A hand syringe draws and pushes glycol brake fluid, with no grease allowed. Design its moving member, including the seal.

The datum is the front end of the barrel's cylindrical bore; positive is toward the open mouth.

- Barrel: polypropylene with slip agent, bore 19.10 mm at 0, widening evenly to 19.14 mm at the mouth, 91.5 mm.
- Front wall: a 3° cone, apex at -0.5 mm, with a 0.25 mm corner radius. The member stops against it.
- The zero mark is at 0.4 mm, where the seal must then stand. The 20 ml mark is at 70.2 mm.
- A ring bead 0.03 mm high at 83 mm catches the seal.
- No more than 0.15 ml may remain between member and front wall.
- It slides empty at about 15 N, works at 50 N of thumb force and survives a centred 100 N.
- Fingers need 12 mm behind the mouth to pull it out.
- The user can break it by hand for disposal.
- Rear end within 120 mm; 200,000 a year.

With grease forbidden, I avoid a rubber piston and mould seal and stem as one piece in HDPE, which slides on polypropylene without galling. The lip is 0.5 mm thick on a 20° cone. Its crest is 19.35 mm across, 0.25 mm over the bore at the zero mark and 0.22 mm at 20 ml.

The lip needs a soft root, so the disc's rim is 0.8 mm thick and the ribs behind it are cut back to 7.3 mm radius. A raised middle with the wall's 3° cone takes the stop and leaves about 0.10 ml round the rim.

Four ribs, 18.7 mm across, guide the stem with 0.2 mm clearance a side. A notch at 15 mm leaves about 22 mm² to break: 4.5 MPa under 100 N, but weak sideways when drawn out.

Behind the mouth the ribs narrow to 12.8 mm, with 13 mm of finger room before the ridged 24 mm thumb disc. It is moulded end on, gated in the disc's smooth middle, and the ribs thin toward their edges for draft.

CAD program (CadQuery, mm):

```python
"""Plunger."""

import cadquery as cq
from math import cos, radians, sin, tan

BORE = 19.1
FRONT_CONE = 3
BLEND = 0.3  # on moulded edges and roots
LIP_D, LIP_X = BORE + 0.25, 0.4  # its round crest is oversize
LIP_T, LIP_ANGLE = 0.5, 20  # a short cone at the rim that springs against the bore
HEAD_X, HEAD_T = 1.6, 0.8  # a thin disc
FACE_R, FACE_FLANK = 6.8, 20  # its raised middle lands on the front wall, and leaves the rim free to flex
RIB_T, RIB_R, RIB_ROOT, RIB_CORNER = 1.5, 9.35, 0.5, 2
RELIEF_X, RELIEF_RAMP, RELIEF_R = 4, 1, 7.3
NOTCH_X, NOTCH_W, NOTCH_R = 15, 4.2, 3.6
NECK_X, NECK_RAMP, NECK_R = 93.5, 2.5, 6.4
THUMB_X, THUMB_D, THUMB_T = 105.3, 24, 1.4
RIDGES, RIDGE_PITCH, RIDGE_W, RIDGE_H, PAD_D = 11, 2, 1.6, 0.3, 4
DRAFT, HEAD_DRAFT = 0.6, 1


def slope(degrees):
    return tan(radians(degrees))


def within(x_min, x_max, r):
    """Selects the edges that lie wholly between two stations, near the axis."""
    return cq.selectors.BoxSelector((x_min, -r, -r), (x_max, r, r), boundingbox=True)


APEX_X = -BORE / 2 * slope(FRONT_CONE)


def plunger_head():
    tip = cq.Vector(LIP_X, (LIP_D - LIP_T) / 2)
    across = cq.Vector(sin(radians(LIP_ANGLE)), cos(radians(LIP_ANGLE))) * (LIP_T / 2)
    outer, inner, floor = tip + across, tip - across, HEAD_X - HEAD_T
    rim = cq.Vector(APEX_X + FACE_R * slope(FRONT_CONE), FACE_R)
    # A thin disc with a conical middle, and round it the lip with its round crest
    return (
        cq.Workplane("XY")
        .moveTo(rim.x, rim.y)
        .lineTo(APEX_X, 0)
        .lineTo(HEAD_X + BORE / 2 * slope(HEAD_DRAFT), 0)
        .lineTo(HEAD_X, outer.y - (HEAD_X - outer.x) * slope(LIP_ANGLE))
        .lineTo(outer.x, outer.y)
        .threePointArc((LIP_X, LIP_D / 2), (inner.x, inner.y))
        .lineTo(floor, inner.y - (floor - inner.x) * slope(LIP_ANGLE))
        .lineTo(floor, FACE_R + (floor - rim.x) * slope(FACE_FLANK))
        .close()
        .revolve(360, (0, 0, 0), (1, 0, 0))
        # The two circles at the floor are centred on the axis
        .edges(cq.selectors.BoxSelector((floor - 0.1, -1, -1), (floor + 0.1, 1, 1)))
        .fillet(RIB_ROOT)
    )


# Four ribs in a cross
rib_end, rib_tip = BORE / 2, RIB_T / 2 - BORE / 2 * slope(DRAFT)
root = RIB_T / 2 / (1 + slope(DRAFT))  # where the flanks of two ribs meet
cross = [
    (rib_end, -rib_tip), (rib_end, rib_tip), (root, root),
    (rib_tip, rib_end), (-rib_tip, rib_end), (-root, root),
    (-rib_end, rib_tip), (-rib_end, -rib_tip), (-root, -root),
    (-rib_tip, -rib_end), (rib_tip, -rib_end), (root, -root),
]
plunger = (
    cq.Workplane("YZ", origin=(HEAD_X - HEAD_T / 2, 0, 0))
    .polyline(cross)
    .close()
    .extrude(THUMB_X)
    .edges(cq.selectors.BoxSelector((0, -RIB_T, -RIB_T), (2 * THUMB_X, RIB_T, RIB_T)))
    .fillet(RIB_ROOT)
)

# Their outline: a relief behind the head, the break-off notch, a neck for the fingers
outline = (
    cq.Sketch()
    .polygon([
        (0, 0), (THUMB_X, 0), (THUMB_X, NECK_R), (NECK_X, NECK_R), (NECK_X - NECK_RAMP, RIB_R),
        (NOTCH_X + NOTCH_W / 2, RIB_R), (NOTCH_X, NOTCH_R), (NOTCH_X - NOTCH_W / 2, RIB_R),
        (RELIEF_X + RELIEF_RAMP, RIB_R), (RELIEF_X, RELIEF_R), (0, RELIEF_R), (0, 0),
    ])
    .vertices(">Y")
    .fillet(RIB_CORNER)
    .reset()
)
for x, r, radius in (NECK_X, NECK_R, RIB_CORNER), (NOTCH_X, NOTCH_R, BLEND), (RELIEF_X, RELIEF_R, BLEND):
    outline = outline.vertices(cq.selectors.NearestToPointSelector((x, r, 0))).fillet(radius).reset()
plunger = plunger.intersect(
    cq.Workplane("XY").placeSketch(outline).revolve(360, (0, 0, 0), (1, 0, 0))
)

# Head
plunger = (
    plunger.union(plunger_head())
    .edges(within(HEAD_X - HEAD_T / 2, HEAD_X + HEAD_T, RELIEF_R + BLEND))
    .fillet(BLEND)
)

# Thumb disc with grip ridges, a round rim and a smooth middle
half_width = (THUMB_D + RIDGE_PITCH) / 2
profile = [(-THUMB_T / 2, -half_width), (THUMB_T / 2, -half_width)]
for i in range(RIDGES):
    y = (i - (RIDGES - 1) / 2) * RIDGE_PITCH
    profile += [
        (THUMB_T / 2, y - RIDGE_W / 2),
        (THUMB_T / 2 + RIDGE_H, y),
        (THUMB_T / 2, y + RIDGE_W / 2),
    ]
profile += [(THUMB_T / 2, half_width), (-THUMB_T / 2, half_width)]

rim_r = THUMB_T / 2 + RIDGE_H
disc = (
    cq.Workplane("XY")
    .moveTo(RIDGE_H / 2 - rim_r, 0)
    .lineTo(RIDGE_H / 2 - rim_r, THUMB_D / 2 - rim_r)
    .threePointArc((RIDGE_H / 2, THUMB_D / 2), (RIDGE_H / 2 + rim_r, THUMB_D / 2 - rim_r))
    .lineTo(RIDGE_H / 2 + rim_r, 0)
    .close()
    .revolve(360, (0, 0, 0), (1, 0, 0))
)
pad = cq.Workplane("YZ").circle(PAD_D / 2).extrude(THUMB_T / 2 + RIDGE_H)
thumb = (
    cq.Workplane("XY")
    .polyline(profile)
    .close()
    .extrude(half_width, taper=DRAFT)
    .mirror("XY", union=True)
    .intersect(disc)
    .union(pad)
)
plunger = (
    plunger.union(thumb.translate((THUMB_X, 0, 0)))
    .edges(within(THUMB_X - THUMB_T, THUMB_X, NECK_R + BLEND))
    .fillet(BLEND)
)

result = plunger
```
